- Carries a worm gearmotor of 15.7 kg under a conveyor. 60 a year.
- Datum: the output shaft's axis, with the plate upright and square to it.
- Gearmotor: four M8 screws on a 95 mm circle, at 45 degrees. Its shaft has a 32 mm collar that passes through the plate.
- The gearmotor is raised into place from below with its shaft fitted, and must move 5 mm up or down to set the chain.
- Support: an upright tube face 115 mm to one side of the axis, from 20 to 120 mm above it.
- Chain: 37 mm in front of the gearmotor's face, pulling up with 2.9 kN at the peak torque of 126 N m.
- A sheet guard is held by M6 screws 82 mm either side of the axis, 50 mm below it and 80 mm above.

Fitting from below decides the shape. A slot 38 mm wide, open at the lower edge, lets the collar in with 3 mm on each side. Four upright slots for the M8 screws give the 5 mm of chain setting each way.

The plate is 186 mm wide, to take the guard's screws, with a wing that reaches the tube. The wing meets the tube over 80 mm.

At that seam, pull and torque bend the 8 mm plate in its plane: (2,940 x 115 + 126,000) / (8 x 80² / 6) = 54 MPa. The chain's offset twists it with about 56 MPa of shear. Together that is about 111 MPa, which S235 carries.

Everything is cut by laser from one flat sheet, and only the four M6 holes are tapped afterwards. The plate is welded to the tube and painted with the frame.

The part in CadQuery (millimetres):

```python
"""Motor plate, drawn lying flat: the output shaft's axis is z, and y points up when it is fitted."""

import math
import cadquery as cq

BAR = (50, 100, 3)
CLEAR = {4: 4.5, 5: 5.5, 6: 6.6, 8: 9, 10: 11, 12: 13.5, 14: 15.5, 16: 17, 20: 22}
WORM_BOLT_CIRCLE = 95
MOTOR_PLATE_T = 8
DRIVE_GUARD_SCREWS = [(x, y) for x in (-82, 82) for y in (-50, 80)]
DECK_TIE_XS = (140, 890)


def field(x0, x1, y0, y1, radius):
    """A rectangle of plate by its edges, with rounded corners."""
    return (
        cq.Workplane("XY")
        .center((x0 + x1) / 2, (y0 + y1) / 2)
        .rect(x1 - x0, y1 - y0)
        .extrude(MOTOR_PLATE_T)
        .edges("|Z")
        .fillet(radius)
    )


WORM_BOLTS = [(x * WORM_BOLT_CIRCLE / math.sqrt(8), y * WORM_BOLT_CIRCLE / math.sqrt(8)) for x in (-1, 1) for y in (-1, 1)]
tie = DECK_TIE_XS[0]

piece = (
    field(-93, 93, -70, 100, 3)
    .union(field(0, tie - BAR[0] / 2, 0, 100, 3))
    .faces(">Z")
    .workplane(origin=(0, 0, 0))
    .pushPoints([(0, -40)])
    .slot2D(90 + 38, 38, 90)
    .cutThruAll()
    .pushPoints(WORM_BOLTS)
    .slot2D(10 + CLEAR[8], CLEAR[8], 90)
    .cutThruAll()
    .pushPoints(DRIVE_GUARD_SCREWS)
    .circle(6 / 2)
    .cutThruAll()
)

result = piece
```
